- What it does: bonds a printed keypad film to a plastic panel, and closes the panel's display opening against splashes while leaving the display readable.
- Where it lies: in a recess 0.85 mm deep, under a keypad film 0.25 mm thick whose face must stay below the panel's surface.
- Outline shared with the keypad film, in mm from the panel's middle and up its slope (x, y, radius): (−123.5, 7, 6), (123.5, 7, 6), (114.5, 72, 6), (44.5, 72, 6), (44.5, 27.5, 3.5), (−121.5, 27.5, 6).
- Display opening: 61 × 15 at (−36.5, 17.5).
- Keys: raised pillows, 13.6 square at the foot, at x 58 and 81, y 21.5 and 50.5. The keypad film must be free to flex round them.
- A 12 mm switch bush passes at (103, 21.5).
- Wiped with water and ethanol.
- Annual quantity 1,500.

One clear film does both jobs. It backs the keypad film everywhere but at the keys, so the bond runs unbroken round the display, and the film itself is the pane. A separate pane would add an edge to seal.

I use clear PET, 0.254 mm thick. With the keypad film on top, and 0.05 mm of adhesive on each side of the clear film, the stack is 0.61 mm, which leaves its face 0.24 mm below the panel. Adhesive is left off over the display.

At each key a 20 mm square is cut out. The pillow's foot is 13.6 mm, so 3.2 mm of keypad film stays unbonded on each side and can bend. Cut tight to the pillow, the film would have only the pillow's own walls to give. A larger square would eat the bond: the keys are 23 mm apart, and only 3 mm is left between neighbouring cut-outs.

The switch hole is 12.4 mm. A steel-rule die cuts the plain outline and rounded corners in one stroke.

CAD program (CadQuery, mm):

```python
"""Window."""

import cadquery as cq

OVERLAY = [(-123.5, 7, 6), (123.5, 7, 6), (114.5, 72, 6), (44.5, 72, 6), (44.5, 27.5, 3.5), (-121.5, 27.5, 6)]  # with corner radii
FILM = 0.254
KEYPAD_AT, KEY_PITCH = (69.5, 36), (23, 29)
KEY_R = 2.5
KEY_H = 0.8
KEY_FREE = 20  # the backing film is cut wide of each key, so that the overlay flexes round its pillow
SWITCH_AT = (103, 21.5)
SWITCH_HOLE = 12.4


def grid(pitch, at=(0, 0)):
    """The four corners of a rectangle."""
    return [(at[0] + i * pitch[0] / 2, at[1] + j * pitch[1] / 2) for j in (1, -1) for i in (-1, 1)]


KEYS = grid(KEY_PITCH, KEYPAD_AT)  # plus, start, minus, stop

window = cq.Workplane("XY").polyline([corner[:2] for corner in OVERLAY]).close().extrude(FILM)
for x, y, radius in OVERLAY:
    window = window.edges("|Z").edges(cq.selectors.NearestToPointSelector((x, y, FILM / 2))).fillet(radius)

keys = (
    cq.Workplane("XY")
    .pushPoints(KEYS)
    .rect(KEY_FREE, KEY_FREE)
    .extrude(FILM)
    .edges("|Z")
    .fillet(KEY_R + KEY_H)
)
switch = cq.Workplane("XY").center(*SWITCH_AT).circle(SWITCH_HOLE / 2).extrude(FILM)

result = window.cut(keys).cut(switch)
```
